This plate closes the hub of a six-rotor spraying drone from above. Datum: the hub's axis, angles anticlockwise from one side arm, seen from above. Six arm stubs, at 0° and every 60°, offer flat seats out to 92.5 mm radius, with M4 threads at 77 and 86 mm. At full thrust each stub pushes inward in the plate's plane with 1.3 kN.

On top sit a flight controller, 76 mm across and central on a foam ring of 50 to 68 mm, and three M3 posts at 61 mm radius (30°, 150°, 270°). Three M3 blocks hang below at 85.5 mm (90°, 210°, 330°). A signal lead rises in front of each stub's inner end, at 47 mm radius, in a grommet for a 12 mm hole. One more lead passes at 68 mm, 210°, in a grommet for an 18 mm hole. Both grommets suit 2 mm sheet. The dome leaves 95 mm radius. It is dry inside. We need 10,000 a year.

The plate ties six stubs together, so hole position matters most. I make it a plain disc, 184 mm across, which ends 0.5 mm short of the stub seats' steps and stays 3 mm inside the dome.

The grommets want 2 mm sheet, and the load allows it. If the screws slipped into bearing, 1.3 kN on two 4 mm shanks in 2 mm would be about 81 MPa, well within 6061-T6. A compound die pierces every hole and blanks the rim in one stroke, so the pattern can't shift between stations. At 10,000 a year that die pays.

M4 holes are 4.5 mm and M3 holes 3.4 mm, which lets six stubs find their places. The outer M4 holes keep 3.7 mm of metal to the rim. The lead holes at 47 mm radius leave their grommets' flanges just outside the controller's case. There is also a 34 mm hole in the middle. The plate is tumbled to take off the burr, then anodised.

The model, in FreeCAD:

```python
"""Top plate."""

import math
import FreeCAD as App
import Part
from FreeCAD import Vector

ARM_ANGLES = (240, 300, 0, 60, 120, 180)
CLEAR = {3: 3.4, 4: 4.5}
TOP_SCREWS = (77, 86)
PLATE_R = 92
PLATE_T = 2
PLATE_BORE = 34
SIGNAL_HOLE_R, LINK_WAY, LINK_GROMMET_HOLE = 47, (68, 210), 18
POST_ANGLES = (30, 150, 270)
DECK_POST_R = 61
DOME_ANGLES = (90, 210, 330)
DOME_BLOCK_SCREW_R = 85.5
GROMMET_HOLE = 12


def polar(r, angle, z=0):
    return Vector(r * math.cos(math.radians(angle)), r * math.sin(math.radians(angle)), z)


def signal_ways():
    return [polar(SIGNAL_HOLE_R, a) for a in ARM_ANGLES]


def top_plate_holes():
    return ([(PLATE_BORE, Vector(0, 0, 0)), (LINK_GROMMET_HOLE, polar(*LINK_WAY))]
            + [(CLEAR[4], polar(r, a)) for a in ARM_ANGLES for r in TOP_SCREWS]
            + [(GROMMET_HOLE, at) for at in signal_ways()]
            + [(CLEAR[3], polar(r, a)) for r, angles in ((DECK_POST_R, POST_ANGLES), (DOME_BLOCK_SCREW_R, DOME_ANGLES)) for a in angles])


holes = top_plate_holes()

plate = Part.makeCylinder(PLATE_R, PLATE_T)
plate = plate.cut([Part.makeCylinder(d / 2, PLATE_T + 2, at - Vector(0, 0, 1)) for d, at in holes])

result = plate
Part.show(result)
```
